At the top right corner of a cart's upright, a cast rail stops short and leaves the root of the handle and a steel plate in view. A cap covers them. Datum: x from the upright's middle, d rearward from the glass, s upward; mm.
- The rail's top edge runs from (d -1, s 650.5) to (53, 673) at its inner side, x 184.3, with both corners rounded at 6 mm, and sinks outward at 3 degrees. Its outer face is at x 198, with edges rounded at 4.5 mm and a bevel at the front from (d -1, x 191) to (d 10, x 198).
- The handle begins at d 53 and rises to s 703.
- A console ends at x 167.7, and its end is open. It reaches back to d 42, and its top slopes from s 679 at the front to 692.
- The steel plate's outer face is at x 175, with a 4 mm hole at (33, 682). A 3.5 mm screw comes through it from inside.
- Nothing may show outside but even seams. Hands and bags brush against it.
- Our moulds open straight.
- 2,000 a year.

The cap carries nothing but knocks, so it is a thin shell: PC-ABS, 2.5 mm thick, injection moulded. It is open toward the console and toward the rail, and both openings leave a straight-opening mould, with 3 degrees of draft on the walls.

It spans x 168 to 198, flush with the rail's outer face. Its lower edge follows the rail's sloping top with a gap of 0.6 to 1.4 mm, which the rail's rounded edge widens to 5 at the outer face. At the handle the rail's rounded corner opens it further. Its rear wall stops 0.3 short of d 53 at x 168 and, by its draft, 1.9 short at x 198. The top slopes from s 679 at the front toward 705 at the handle, and its outer edge is rounded at 7.5 mm for passing hands.

One boss reaches in to x 175 and stands on the steel plate. The screw from inside forms its own thread there, so no head shows.

At the handle the top rear corner and the rear edge are rounded at only 1 mm, inside and outside, and hands still meet no sharp edge. A 10 mm corner would end the rear wall at s 689, 14 mm below the handle's top, and a rear edge rounded like the top's would leave a groove 7 mm deep where straps can catch. With 1 mm the rear wall reaches s 703.4 at x 168. Its draft lowers it outward, but its crest still stands at s 703.1 at x 183, where the handle is highest.

At the front the cap takes the rail's bevel, inside as well as outside, so that the wall stays 2.5 mm. With a rounded edge alone it would stand 2 mm proud of the rail there.

Two openings are left that belong to the neighbours, and their designers are asked to close them:
- Between cap, rail and handle a three-sided hole stays open, about 9 mm high and 8 mm long, because the rail's rear corner is rounded at 6 mm. That corner of the rail must be rounded at 1 mm, which leaves 1.5 mm.
- The console does not close the cap's open side: about 5 mm stays open above it and 8 mm behind it. The console needs a flange 2.5 mm thick round the outside of its end, as far as the cap's outline.

Rail and console must have these changes before the mould is cut; until then, more than even seams shows there.

The model, in CadQuery:

```python
"""Right rail cap. The model's X, Y and Z are the brief's d, s and x."""

import math
import cadquery as cq

WALL = 2.5  # mouldings
SHUT_OFF = 3  # draft where a mould's halves close on each other
SEAM = 0.3  # between covers
PILOT = {2.9: 2.3, 3.5: 2.8}  # for thread-forming screws
BOSS = {2.9: 6, 3.5: 7.2}
RAIL_OUT = 198
RAIL_TOP_LINE, HANDLE_SEAT = ((-1, 650.5), (53, 673)), 53
RAIL_CAP_X, RAIL_CAP_SCREW = 168, (33, 682)
TONGUE_X = 175


def tan(degrees):
    return math.tan(math.radians(degrees))


def post(at, d, root, tip, draft=1.0):
    """A round boss or core pin along z, d across at its tip."""
    height = abs(tip - root)
    return cq.Workplane(
        obj=cq.Solid.makeCone(
            d / 2 + height * tan(draft), d / 2, height,
            cq.Vector(at[0], at[1], root), cq.Vector(0, 0, tip - root),
        )
    )


def pilot(at, size, mouth, floor):
    """The cored hole for a thread-forming screw."""
    return post(at, PILOT[size] - abs(floor - mouth) * tan(0.6), mouth, floor, 0.6)


def rail_cap_body(wall=0.0):
    """The cap's outside, or with a wall the room inside it, which opens 1 below the cap."""
    below = 1 if wall else 0
    base = RAIL_CAP_X - below
    inset = wall - below * tan(SHUT_OFF)
    left, right, front = -0.5 + inset, HANDLE_SEAT - SEAM - inset, 630 + inset
    slope = (705 - 679) / (HANDLE_SEAT - SEAM + 0.5)

    def back(x):
        return 679 + slope * (x + 0.5) - inset * math.hypot(1, slope)

    outline = (
        cq.Sketch()
        .polygon([(left, front), (right, front), (right, back(right)), (left, back(left)), (left, front)])
        .vertices("<X and (not <Y)")
        .fillet(9 - inset)
        .reset()
    )
    body = (
        cq.Workplane("XY", origin=(0, 0, base))
        .placeSketch(outline)
        .extrude(RAIL_OUT - wall - base, taper=SHUT_OFF)
    )
    body = body.faces(">Z").edges("not (<Y or >X)").fillet(7.5 - wall)
    body = body.faces(">X").edges("not (<Y or <Z)").fillet(1)  # the rear wall covers the handle's end
    bevel = (
        cq.Workplane(cq.Plane(origin=(-1, 670, 191), xDir=(0, 1, 0), normal=(-7, 0, 11)))
        .workplane(offset=-wall)
        .rect(200, 200)
        .extrude(50)
    )
    return body.cut(bevel)  # the rail's bevel


def make_right_rail_cap():
    (d0, s0), (d1, s1) = RAIL_TOP_LINE
    room = rail_cap_body(WALL).cut(post(RAIL_CAP_SCREW, BOSS[3.5], RAIL_OUT, TONGUE_X))
    rail = (
        cq.Workplane(
            cq.Plane(
                origin=(d0, s0 + 0.9, RAIL_CAP_X),
                xDir=(d1 - d0, s1 - s0, 0),
                normal=(s0 - s1, d1 - d0, 0.9),
            )
        )
        .rect(200, 200)
        .extrude(-100)
    )
    return (
        rail_cap_body()
        .cut(room)
        .cut(rail)
        .cut(pilot(RAIL_CAP_SCREW, 3.5, TONGUE_X, RAIL_OUT - WALL))
    )


result = make_right_rail_cap()
```
